A delivery robot's rear skirt has to come off backward while the robot stands on its wheels. Two studs on the base plate hold it down at the sides. Design the stud; 400 are needed a year.

Datum: the plate's top face, on the stud's axis.
- The plate is 5 mm steel with a plain 8 mm hole. Nothing may stand out below it.
- The skirt carries a fork, 5.7 mm thick, whose underside must rest 21 mm above the plate. Its slot is 7.4 mm wide and slides on horizontally.
- Above the fork, the skirt's own block begins 10 mm from the axis, on one side.
- Someone may pull the skirt upward: allow 100 N a stud.
- Indoors, dry, with occasional cleaning fluid.
- The stud stays in the plate for good, and needs no access from below.

The fork needs a shoulder to rest on, a neck to slide round and a head to hold it down, all round one axis. That is a turned part, and 12 mm aluminium bar gives shoulder and head their diameter without a cut.

The shoulder stands 21 high. The neck is 7 in diameter and 6 long, which leaves the fork 0.4 of play across and 0.3 in height: it slides by hand but can't rattle far. The head, 12 across and 3 thick, overlaps the slot by 2.3 on each side and stays 4 clear of the skirt's block. At 100 N the neck sees 100 / 38.5 = 2.6 MPa.

Below, a spigot of 8.04 is pressed into the 8 mm hole, so no screw is needed. It is 4.8 long and ends inside the plate. Both ends have a 0.5 chamfer; the lower one leads the spigot in.

The model, in CadQuery:

```python
"""Skirt stud."""

import cadquery as cq

BASE_T = 5
PILLAR_H, PILLAR_D, SPIGOT, SPIGOT_L = 21, 12, 8, BASE_T - 0.2
STUD_NECK, STUD_NECK_L, STUD_HEAD_L = 7, 6, 3
FIT, LEAD_IN = 0.04, 0.5  # grip of the pressed spigot, on its diameter; chamfer of both ends

result = (
    cq.Workplane("XY")
    .circle(PILLAR_D / 2)
    .extrude(PILLAR_H)
    .faces(">Z")
    .workplane()
    .circle(STUD_NECK / 2)
    .extrude(STUD_NECK_L)
    .faces(">Z")
    .workplane()
    .circle(PILLAR_D / 2)
    .extrude(STUD_HEAD_L)
    .faces("<Z")
    .workplane()
    .circle((SPIGOT + FIT) / 2)  # pressed into the base plate
    .extrude(SPIGOT_L)
    .faces("<Z or >Z")
    .edges()
    .chamfer(LEAD_IN)
)
```
